Design the outer skin for the palm of a prosthetic hand. It gives hold on smooth handles and closes the hand against dust, and a workshop must be able to peel it off.

Distances run from the wrist plate's rear face toward the fingers. Underneath lies a hard shell from 7 to 76 mm, about 72 mm wide at 30 mm and 79 mm at 60 mm. The wrist plate has a groove 43.4 mm in diameter from 3 to 5.1 mm, behind a 44.6 mm lip. The back cover closes the top, and its edge rises from 7.8 mm above the wrist's axis at 16.7 mm to 14.2 mm at 80 mm; each of its two side skirts has slots 1.7 mm high, centred 3.3 mm under the cover's edge, from 46.25 to 56.75 mm and from 59.25 to 69.75 mm. The thumb's root comes out at one side, and a separate bellows lies on your surface round it and needs a smooth seat. In the fist the little finger's root comes back to 75.5 mm at the front corner.

You may add 4 mm a side over the shell. Use from -5 to +45 C; 200 a year.

The hard shell carries the load, so this piece only has to grip, seal and come off again. EPDM stays soft at -5 C. I compression-mould it round a core that draws out toward the fingers, and peel the skin off.

The wall is 1.6 mm. Six ribs, 1.1 mm high and 5.8 mm apart, run round the palm to hold a handle. The two nearest the wrist stop at the thumb, and all are left off where the bellows' rim lies.

At the wrist the cuff closes in to a 2 mm bead with a 43.4 mm hole, which snaps behind the plate's lip. Two catches on each side, 10 mm long and 1 mm high, snap into the back cover's slots. Between those, contact adhesive holds the skin to the shell and still peels. The thumb's opening has rounded corners, since the cover is stretched over the thumb when it is fitted.

The bead runs all round, since a notch of 15 mm on top of the cuff would leave a gap of over 1 mm above the plate's lip and let dust in. It stretches by 15% to pass the plate's 50 mm rim when the skin is fitted.

At the front the skin ends at 79.5 mm, and the space under the knuckles, up to 14 mm high, would stay open round the finger drives. So I bond a strip of soft EPDM foam, 3 mm thick and 17 mm high, inside the front edge ahead of the shell, stepped back with the notch at the little finger. At the shell's end the skin's inside lies about 9 mm under the wrist's axis, 2 mm lower than at the edge, and the posts between the drives end 7 mm above the axis: a strip of 15 mm would stop 1 mm short of them. It is cut out from its top edge round the drives, 1 mm tight, and comes off with the skin.

That strip alone leaves a way in over its top, since the knuckle block begins only at 83 mm, 3.5 mm ahead of the skin's edge. I ask the back cover's designer for a second strip, 3 mm thick and 18 mm high, bonded inside that cover with the same step and cut to press against the motors and the posts between them. It comes down to 6 mm above the axis and the first rises to 8 mm, so they squeeze each other. Without the second strip the front does not keep dust out. The model below shows the skin alone, without either strip.

The part in CadQuery (millimetres):

```python
"""Palm cover."""

import math
import cadquery as cq

PALM = [(3, -24.6, 24.6, -24.6, 24.6, (2, 2), 0), (8, -27, 27.5, -26, 25.4, (2.1, 2.1), 1), (18, -33, 35, -25.5, 25, (2.3, 2.6), 3), (30, -36, 39.4, -22.5, 25, (2.5, 3), 5),
        (45, -37.7, 41.6, -18.5, 25.4, (2.6, 3.2), 8), (60, -39, 43, -15, 25.8, (2.7, 3.4), 10), (72, -40, 44, -12.6, 26.2, (2.7, 3.4), 11), (78, -40.3, 44.3, -10, 26.4, (2.7, 3.4), 11), (85, -40.4, 44.4, -4, 26.6, (2.7, 3.4), 11)]
PALM_WALL = 1.6
SEAM_GAP = 0.2
SIDE_SEAM = [(16.5, 7.6), (90, 15)]
FRONT_SEAM = [(78, -50), (78, -33), (81, -20), (83, -5), (83, 18), (80.5, 50)]
PALM_FRONT, PALM_NOTCH = 79.5, (73.5, -19, 2)  # a foam strip, 3 thick and 17 high, is bonded inside this edge
CATCHES = [(46.5, 56.5), (59.5, 69.5)]
CATCH_BELOW = 3.1
CATCH_W = 1.2
CATCH_HIGH = 1
RIB_FIRST, RIB_PITCH, RIB_COUNT, RIB_LEAN, RIB_R, RIB_HIGH = 29, 5.8, 6, 11, 2.2, 1.1
SWING_AT = (11, -18)
SWING_LEAN = 14
GAITER = [((50.3, 21.8), (37.6, 45.7), 13.3, 0, 0), ((50.2, 20.7), (36.4, 46), 14, 0, 0), ((47.2, 18.4), (32.8, 44.4), 14.2, 0, 0), ((46.2, 18), (31.6, 43), 13.8, 0, 1),
          ((45.2, 17.2), (26, 40.6), 14.2, 0, 1), ((44.7, 16.4), (19, 37.6), 14.6, 0, 0), ((44.5, 15.6), (11.5, 34), 15, 0.5, 1), ((44.6, 14.8), (6, 28.5), 15.4, 1.4, 0),
          ((45, 14), (3, 22), 15.8, 2.8, 1), ((45.6, 13), (2.6, 18), 16.4, 4, 1), ((47, 11.6), (2.4, 15), 17, 5.2, 1), ((50, 8), (0.8, 12.5), 18.6, 6.5, 0),
          ((52.5, 3.5), (0.8, 9), 19.6, 8.2, 0), ((53, -2), (2.4, 3), 20, 9.5, 0), ((53, -8), (5, -6), 20, 8.5, 0), ((50, -14), (9, -14), 20, 3, 0)]
PLEAT = 0.9
PLATE_GROOVE = 43.4


def section(x, y0, y1, z0, z1, n, mid):
    """The outline across x: y0 to y1 wide at height mid, z0 to z1 high. n: 2 is an ellipse, 6 nearly square."""
    y, half, edges = (y0 + y1) / 2, (y1 - y0) / 2, []
    for high, power in zip((z1 - mid, z0 - mid), n if isinstance(n, tuple) else (n, n)):
        turns = [k * math.pi / 400 for k in range(401)]
        rise = [abs(math.sin(t)) ** (2 / power) if 0 < k < 400 else 0 for k, t in enumerate(turns)]
        fine = [cq.Vector(x, y + half * math.copysign(abs(math.cos(t)) ** (2 / power), math.cos(t)), mid + high * r) for t, r in zip(turns, rise)]
        run = [0]
        for a, b in zip(fine, fine[1:]):
            run.append(run[-1] + (b - a).Length)
        points = [fine[0]]
        for k in range(1, 12):
            s = run[-1] * k / 12
            i = sum(r <= s for r in run) - 1
            points.append(fine[i] + (fine[i + 1] - fine[i]) * ((s - run[i]) / (run[i + 1] - run[i])))
        points.append(fine[-1])
        ways = [cq.Vector(0, 0, way * high).normalized() * (run[-1] / 12) for way in (1, -1)]
        edges.append(cq.Edge.makeSpline(points, tangents=ways, parameters=list(range(13)), scale=False))
    return cq.Wire.assembleEdges(edges)


def even(rows, count=24):
    """Rows at even steps, on curves that pass through the given ones and never overshoot them."""
    flat = [(*r[:5], *r[5], r[6]) for r in rows]
    steps = [math.hypot(b[0] - a[0], max(abs(v - u) for u, v in zip(a[1:5], b[1:5]))) for a, b in zip(flat, flat[1:])]
    rates = [[(v - u) / h for u, v in zip(a, b)] for a, b, h in zip(flat, flat[1:], steps)]
    slopes = [rates[0], *([2 * p * q / (p + q) if p * q > 0 else 0 for p, q in zip(a, b)] for a, b in zip(rates, rates[1:])), rates[-1]]
    out = []
    for i in range(count):
        s, k = i * sum(steps) / (count - 1), 0
        while k < len(steps) - 1 and s > steps[k]:
            s, k = s - steps[k], k + 1
        t, h = s / steps[k], steps[k]
        r = [(1 + 2 * t) * (1 - t) ** 2 * a + t * (1 - t) ** 2 * h * p + t * t * (3 - 2 * t) * b + t * t * (t - 1) * h * q for a, b, p, q in zip(flat[k], flat[k + 1], slopes[k], slopes[k + 1])]
        out.append((*r[:5], (r[5], r[6]), r[7]))
    return out


def body(rows, wall=0.0):
    """A smooth solid along x through rows; with wall, the room inside it."""
    if wall:
        near = [(rows[max(k - 1, 0)], rows[min(k + 1, len(rows) - 1)]) for k in range(len(rows))]
        rows = [(r[0], *(r[i] + wall * math.hypot(1, (b[i] - a[i]) / (b[0] - a[0])) * (1 if i % 2 else -1) for i in range(1, 5)), *r[5:]) for r, (a, b) in zip(rows, near)]
        first, last = rows[0], rows[-1]
        rows = [(first[0] - 1, *first[1:]), *rows[1:-1], (last[0] + 1, *last[1:])]
    return cq.Solid.makeLoft([section(*r) for r in even(rows)])


def surface(rows, x, angle, sunk=0.0):
    """The point of a sculpted body at x, at an angle from +y toward +z about its middle, sunk below its skin."""
    fine = even(rows, 200)
    _, y0, y1, z0, z1, n, mid = min(fine, key=lambda r: abs(r[0] - x))
    c, s = math.cos(math.radians(angle)), math.sin(math.radians(angle))
    half, high, power = (y1 - y0) / 2 - sunk, (z1 - mid if s > 0 else mid - z0) - sunk, n[s <= 0]
    reach = (abs(c / half) ** power + abs(s / high) ** power) ** (-1 / power)
    return cq.Vector(x, (y0 + y1) / 2 + reach * c, mid + reach * s)


def outline(*corners):
    """A flat outline through corners (u, v) or (u, v, radius)."""
    area = sum(a[0] * b[1] - b[0] * a[1] for a, b in zip(corners, corners[1:] + corners[:1]))
    points = [c[:2] for c in corners[::1 if area > 0 else -1]]
    sketch = cq.Sketch().polygon([*points, points[0]])
    for u, v, *radius in corners:
        if radius:
            sketch = sketch.vertices(cq.selectors.NearestToPointSelector((u, v, 0))).fillet(radius[0]).reset()
    return sketch


def prism(sketch, plane, start, end):
    """A sketch on a plane, drawn out between two heights along the plane's normal."""
    return cq.Workplane(plane).workplane(offset=start).placeSketch(sketch).extrude(end - start)


def across(sketch, y0, y1):
    """A side outline (x, z), drawn out from y0 to y1."""
    return prism(sketch, "XZ", -y1, -y0)


def long_hole(d, x0, x1):
    return cq.Solid.makeCylinder(d / 2, x1 - x0, cq.Vector(x0, 0, 0), cq.Vector(1, 0, 0))


def at(point, flexion=0):
    return cq.Location((point[0], 0, point[1]), (0, 1, 0), flexion)


def heading(a, b):
    return math.degrees(math.atan2(a[1] - b[1], b[0] - a[0]))


SWING = cq.Location((0, *SWING_AT), (1, 0, 0), 180 + SWING_LEAN)  # z points out from the swing axis


def back_window():
    (x0, z0), (x1, z1) = SIDE_SEAM
    return across(outline((x0, 40), (x0, z0, 4), (x1, z1), (x1, 40)), -50, 50)


def along_seam(x0, x1, below, above):
    """A band across the palm that follows the seam between its two covers."""
    (xa, za), (xb, zb) = SIDE_SEAM
    seam = lambda x: za + (zb - za) * (x - xa) / (xb - xa)
    return across(outline((x0, seam(x0) - below), (x1, seam(x1) - below), (x1, seam(x1) + above), (x0, seam(x0) + above)), -50, 50)


def catches():
    return [along_seam(x0, x1, CATCH_BELOW + CATCH_W / 2, CATCH_W / 2 - CATCH_BELOW) for x0, x1 in CATCHES]


def palm_rib(k):
    """A rib runs from the little finger's side under the palm; the first two end at the thumb."""
    first, last = 182, (252 if k < 2 else 345)
    angles = [first + (last - first) * i / 14 for i in range(15)]
    path = cq.Edge.makeSpline([surface(PALM, RIB_FIRST + k * RIB_PITCH + RIB_LEAN * math.sin(math.radians(min(a - first, 90))) ** 1.3, a, RIB_R - RIB_HIGH) for a in angles])
    end = RIB_R / path.Length()
    stations = [(0, 0.35), (end / 2, 0.8), (end * 1.3, 0.98), *((end * 2.5 + (1 - end * 5) * i / 12, 1) for i in range(13)), (1 - end * 1.3, 0.98), (1 - end / 2, 0.8), (1, 0.35)]
    rings = []
    for t, f in stations:
        way = path.tangentAt(t)
        plane = cq.Plane(path.positionAt(t), way.cross(cq.Vector(1, 0, 0)), way)
        rings.append(cq.Wire.makeCircle(RIB_R * f, cq.Vector(0, 0, 0), cq.Vector(0, 0, 1)).moved(cq.Location(plane)))
    return cq.Solid.makeLoft(rings)


def palm_skin():
    skin, gaiter = cq.Workplane(obj=body(PALM)), gaiter_skin()
    for k in range(RIB_COUNT):
        skin = skin.union(cq.Workplane(obj=palm_rib(k)).cut(gaiter))  # the gaiter's rim lies on a smooth land
    return skin


def palm_openings():
    """What is open in the palm cover: the back, the front, the notch at the little finger, and the thumb's way."""
    x, y, z = PALM_NOTCH
    (x0, y0), (x1, y1) = FRONT_SEAM[:2]
    front = prism(outline((x0 - SEAM_GAP, y0), (x1 - SEAM_GAP, y1), (PALM_FRONT, -22), (PALM_FRONT, 50), (95, 50), (95, y0)), "XY", -40, 40)
    notch = prism(outline((x, y - 4, 3), (PALM_FRONT + 2, y + 2), (95, y), (95, -50), (x, -50)), "XY", -30, z)
    swing = cq.Plane(SWING)
    thumb = prism(outline((6.5, -14, 6), (19, -26, 10), (43.5, -26.5, 7), (49.5, -12, 14), (49.5, 15.5, 12), (6.5, 15.5, 9)), swing, -3.5, 30)
    keel = prism(outline((6.5, -12, 2), (49.5, -10, 2), (49.5, 15.5, 12), (6.5, 15.5, 9)), swing, -10, 0)
    return [back_window(), front, notch, thumb, keel]


def palm_room():
    room = (
        cq.Workplane(obj=body(PALM, PALM_WALL))
        .cut(long_hole(60, 0, 5))
        .union(long_hole(PLATE_GROOVE, -1, 6))  # leaves the bead that snaps into the wrist plate's groove
    )
    inner = body(PALM, PALM_WALL + CATCH_HIGH)
    for catch in catches():
        room = room.cut(catch.cut(inner))
    return room


def gaiter_ring(inner, outer, half_width, bulge, sunk=0.0, inner_sunk=None):
    span, middle = math.dist(inner, outer), [(a + b) / 2 for a, b in zip(inner, outer)]
    ring = section(0, sunk - half_width - bulge, half_width - sunk, (sunk if inner_sunk is None else inner_sunk) - span / 2, span / 2 - sunk, 2.5 + bulge / 25, 0)
    return ring.moved(at(middle, heading(inner, outer) + 90))


def gaiter_skin():
    def toward(a, b):
        share = min(0.4, 1.6 / math.dist(a[1], b[1]))
        return *([u + (v - u) * share for u, v in zip(p, q)] for p, q in zip(a[:2], b[:2])), *(u + (v - u) * share for u, v in zip(a[2:4], b[2:4]))

    rings = []
    for k, row in enumerate(GAITER):
        if row[4]:
            rings += [gaiter_ring(*toward(row, GAITER[k - 1])), gaiter_ring(*row[:4], PLEAT, 0.2), gaiter_ring(*toward(row, GAITER[k + 1]))]
        else:
            rings.append(gaiter_ring(*row[:4]))
    return cq.Solid.makeLoft(rings, True).moved(SWING)


part = palm_skin().cut(palm_room())
for opening in palm_openings():
    part = part.cut(opening)

result = part
```
